A vertical vacuum pipe, 28 mm across, hangs on the side of a valve behind an oven. A bellows lower down pulls it downward with 70 N, 104 mm to the side of the joint that holds the valve, and would turn the valve in its clamp. We need a part that stops this, 226 mm below that joint.

It fixes under the level flange of a crossbar. From the bar's front face, y 0, the flange reaches back to y 25; its inside bend ends at y 3. Two 4.5 mm holes for M4 screws are 34 mm apart at y 11, and the screws go in from above. The pipe's axis is at y 69.9, midway between them.

The pipe comes in from behind, already assembled. It must stay free to move up and down, and 1.2 mm back and forth, as the oven warms. 300 a year.

Only sideways movement has to be stopped. The turning moment is 70 × 104 = 7.3 N m, and 226 mm below the joint a side force of 32 N balances it. A flat fork does that.

The slot is 28.5 mm wide, a quarter millimetre clear on each side of the pipe. It's open at the rear, so the finished pipe slides in from behind. Its closed end lies 4 mm in front of the pipe, which leaves the 1.2 mm of growth free. Up and down nothing holds the pipe.

The fork is 60 mm wide, so each arm is nearly 16 mm, and the arms end level with the pipe's rear. 32 N acts edgewise on them, which 2 mm galvanised sheet hardly notices. Zinc saves a coat of paint that the pipe would rub off.

The plate starts at y 4, clear of the bar's bend. Two 5.4 mm holes take clinch nuts, as nobody can hold a loose nut under there. Laser cutting is the only shaping step.

The part in CadQuery (millimetres):

```python
"""Riser guide. A fork above the bellows, whose pull of 70 N would turn the upper valve in its clamp. The riser slides in it as the chambers grow."""

import cadquery as cq

T = 1.5
STOUT = 2
PAD_R = 3
CLINCH_HOLE = 5.4
TUBE = 30
PAD = 8
FRAME_Y = (T + PAD + TUBE / 2, 515)
FRAME_BACK = FRAME_Y[1] + TUBE / 2
STUB_END = 546
KF_TUBE = 28
KF_BORE = 24
KF_WEB = 3.9
KF_ARM = 50
VALVE_Y = STUB_END + KF_WEB + KF_ARM
GUIDE_W, GUIDE_ROOT, GUIDE_PLAY, GUIDE_SCREWS = 60, 4, 0.5, (34, 11)  # root and screws are measured from the crossbar's front face, y 0


def pair(span, level=0):
    return [(-span / 2, level), (span / 2, level)]


axis, slot = VALVE_Y - FRAME_BACK, KF_TUBE + GUIDE_PLAY
tip = axis + KF_TUBE / 2

window = (
    cq.Workplane("XY")
    .center(0, tip)
    .rect(slot, 2 * (KF_TUBE + GUIDE_ROOT))
    .extrude(-STOUT)
    .edges("|Z")
    .fillet(KF_BORE / 2)
)

guide = (
    cq.Workplane("XY")
    .center(0, (tip + GUIDE_ROOT) / 2)
    .rect(GUIDE_W, tip - GUIDE_ROOT)
    .extrude(-STOUT)
    .cut(window)
    .edges("|Z")
    .edges("<Y or >Y")
    .fillet(PAD_R)
    .faces(">Z")
    .workplane(origin=(0, 0, 0))
    .pushPoints(pair(*GUIDE_SCREWS))
    .hole(CLINCH_HOLE)
)

result = guide
```
